In two joints of a robot arm the cables pass through a short hollow aluminium stub and rub on it at every move. The part wanted here lines that passage, and one design serves both joints.

From the stub's end face:
- The bore is 67 mm for the first 15 mm, then steps out to 70 mm. It ends at 17 mm in one joint and 16.8 mm in the other.
- The end face is flat out to 74 mm.
- A bearing with a 75 mm bore slides over the stub afterwards, so the part must pass through it.
- At least 60 mm must stay open for the coiled harness.
- Fitted by hand from the end, without screws or glue that could come loose among the cables.
- 600 a year.

Rubbing cables call for a smooth, slippery surface, and fitting by hand calls for a snap. A thin acetal ring gives both. It is turned from tube, since most of a solid rod would become chips.

A 72 mm rim, 2.5 mm thick, lies on the end face and still passes through the bearing. At the other end a bead stands 0.35 mm over the bore's radius and catches behind the step at 15 mm. Pushing it through squeezes the ring by about 1%.

The wall is 1.5 mm, which leaves 63.7 mm open. Both inner edges are rounded, the rim's with 2.5 mm and the nose's with 1.2 mm.

The nose reaches 18.5 mm deep. It stands 1.5 mm out of one stub and 1.7 mm out of the other, so in both joints the cables meet the liner and not the stub's edge.

The part in build123d (millimetres):

```python
"""Stub liner."""

from dataclasses import dataclass
from functools import cache
from build123d import *

PEDESTAL_H = 187
J2_HEIGHT = 328
J2_POSE = -20
BASE = Pos(0, 0, PEDESTAL_H)
TURRET = BASE * Pos(0, 0, J2_HEIGHT)  # origin on J2
ARM = TURRET * Rot(0, J2_POSE, 0)  # z toward J3
TURRET_IN = 63
ARM_HALF = 62
LEAD_IN = 0.5
TIGHT = 0.02  # interference where a bearing or a dowel is pressed in, and play where a part slips on
FLOAT, STUB_PLAY = 0.3, 0.02  # end and side play of a support bearing on its stub, a g6 seat; the reducer opposite locates the link
WEAR_T = 0.5  # hardened rings that give the lip seals their track on aluminium
LINER_T, LINER_PLAY, LINER_RIM, LINER_NOSE, BARB = 1.5, 0.15, 2.5, 3.5, 0.35  # acetal guards for the harness snap into place


def toward(way, x=0, y=0, z=0):
    """A place at x, y, z whose own z points along "+x", "-y" and so on."""
    turn = {"+z": (0, 0, 0), "-z": (180, 0, 0), "+y": (-90, 0, 0), "-y": (90, 0, 0), "+x": (0, 90, 0), "-x": (0, -90, 0)}[way]
    return Pos(x, y, z) * Rot(*turn)


def turned(profile):
    """A profile of (radius, z) turned about z."""
    return Solid.revolve(Face(Wire.make_polygon([(r, 0, z) for r, z in profile])), 360, Axis.Z)


@dataclass
class Bore:
    """A round pocket, its mouth at place; a fit (H7) has a lead-in."""
    place: Location
    d: float
    depth: float
    fit: bool = False

    def __iter__(self):
        r, c = self.d / 2, LEAD_IN * self.fit
        yield self.place * turned([(0, -self.depth), (r, -self.depth), *([(r, -c)] if c else []), (r + c, 0), (0, 0)])

    def from_behind(self, short=0):
        """The same hole through a wall, seen from its other end."""
        return Bore(self.place * toward("-z", z=short - self.depth), self.d, self.depth)


@dataclass
class Stub:
    """A hollow stub that stands on foot, with a collar for a seal's wear ring and a seat for a support bearing; the harness runs through it."""
    foot: Location
    bearing: tuple
    seal: tuple
    gap: float  # to the link opposite
    through: float  # depth of the bore's cut from its end, which runs on past the wall's inner face
    lined: float  # from its end to the step behind which the liner's bead catches

    def __post_init__(self):
        bore, _, width = self.bearing
        self.collar, self.shoulder = self.seal[0] - 2 * WEAR_T, self.gap + self.seal[2]
        self.seat, self.width, self.length = bore - STUB_PLAY, width + FLOAT, self.shoulder + width
        self.track = (self.collar, self.shoulder - 0.5)
        self.housing = Bore(self.foot * toward("-z", z=self.gap), self.bearing[1] - TIGHT, self.length - self.gap, True)  # of bearing and seal
        self.end = self.foot * Pos(0, 0, self.length)
        self.bore = Bore(self.end, bore - 8, self.through)
        self.step = Bore(self.bore.from_behind().place, self.bore.d + 3, self.through - self.lined)

    def way(self, d, depth):
        """The hole behind the bearing's outer ring."""
        return Bore(self.end * toward("-z"), d, depth)

    def solid(self, frame):
        r, collar, step, top = self.seat / 2, self.collar / 2, self.length - self.width, self.length
        return frame.inverse() * self.foot * turned([(0, -1), (collar, -1), (collar, step), (r, step), (r, top - LEAD_IN), (r - LEAD_IN, top), (0, top)])


LARGE_BEARING = (75, 90, 7)
LARGE_SEAL = (80, 90, 4)
J2_STUB = Stub(ARM * toward("-y", y=-ARM_HALF), LARGE_BEARING, LARGE_SEAL, TURRET_IN - ARM_HALF, 18, 15)


def revolved(profile):
    """A profile of (radius, z) turned about z; a third number is the radius that rounds that corner."""
    with BuildPart() as p:
        with BuildSketch(Plane.XZ) as s:
            Polygon(*(corner[:2] for corner in profile), align=None)
            for r, z, radius in (corner for corner in profile if len(corner) > 2):
                fillet(s.vertices().sort_by_distance((r, z))[0], radius)
        revolve(axis=Axis.Z)
    return p.part


def liner_profiles(stub):
    """A liner whose rim lies on a stub's end at z = 0 and whose bead snaps behind the step: its outside from the nose, and its inside with two round lips."""
    r, lip = stub.bore.d / 2 - LINER_PLAY, LINER_RIM if stub.bore.d > 40 else LINER_T
    bead, rim, catch, end = stub.bore.d / 2 + BARB, stub.bore.d / 2 + LINER_RIM, -stub.lined - 0.1, -stub.lined - LINER_NOSE
    return ([(r - 0.1, end), (bead, catch - 1), (bead, catch), (r, catch), (r, 0), (rim, 0), (rim, lip, 1)], [(r - LINER_T, lip, lip), (r - LINER_T, end, LINER_T - 0.3)])


@cache
def make_stub_liner():
    """Covers both edges of the J2 and the J3 stub's bore.."""
    outside, inside = liner_profiles(J2_STUB)
    return revolved(outside + inside)


result = make_stub_liner()
```
